- Two of these studs, one on each half of a pincer robot, end the jaws' travel by pulling or pushing on a flat link between them.
- Datum: the inner face of the jaw's bottom plate, z into the jaw.
- The plate is 4 mm thick, of hard steel, with a reamed 20 mm hole. Its outer side can be reached, and its inner side through the gap between the jaws.
- The link is 6 mm thick and has an eye and a slot, both 26 mm wide. It needs about 1 mm of float along z, must turn and slide freely, and must not climb off when the robot is thrown.
- Force: up to 13.7 kN sideways at the link, either way, sometimes as a blow.
- It must be replaceable without cutting a weld.
- Yearly need: two.

The force enters at the link and leaves in the plate, a few millimetres away, so the dog is short and stepped.

Its shank is 25.6 mm, which runs in the link with 0.4 mm of play. On 6 mm of link, 13.7 kN presses with 89 MPa. The shank is 7 mm long for the float, and a 34 mm head, 4 mm thick, keeps the link on.

Below, a 19.98 mm spigot fits the reamed hole and takes the side force in shear: with the threaded core taken off, 235 mm² at 58 MPa. It is 3.5 mm long, half a millimetre short of the plate's outer face, so an M10 screw and large washer pull the shoulder tight against the plate. The screw resists tipping. It is undone from outside, with the dog's head held in pliers; the dog then comes out on the inner side, as its shank and head are too wide for the hole. The thread runs right through.

Turned in one piece from 42CrMo4, hardened to 38 HRC against the blows, and blackened.

The part in OpenSCAD (millimetres):

```openscad
// Stop dog.

$fn = 96;

PLATE = 4;
DOG_D = 26;
DOG_PLAY = 0.4;
DOG_SPIGOT = 20;
DOG_SLIP = 0.02;
DOG_HEAD = [34, 4];  // diameter, thickness
DOG_SCREW = 10;
STOP_LINK_T = 6;
STOP_LINK_FLOAT = 1;
END_GAP = 0.5;  // the spigot ends short of the plate's outer face, where the washer bears
LEAD_IN = 0.5;

DOG_SHANK = STOP_LINK_T + STOP_LINK_FLOAT;

spigot = PLATE - END_GAP;
top = DOG_SHANK + DOG_HEAD[1];

module dog() {
    bore_r = DOG_SCREW / 2;
    spigot_r = (DOG_SPIGOT - DOG_SLIP) / 2;
    shank_r = (DOG_D - DOG_PLAY) / 2;
    head_r = DOG_HEAD[0] / 2;

    rotate_extrude()
        polygon([
            [bore_r, -spigot],
            [spigot_r - LEAD_IN, -spigot],
            [spigot_r, -spigot + LEAD_IN],
            [spigot_r, 0],
            [shank_r, 0],
            [shank_r, DOG_SHANK],
            [head_r, DOG_SHANK],
            [head_r, top - LEAD_IN],
            [head_r - LEAD_IN, top],
            [bore_r, top]
        ]);
}

dog();
```
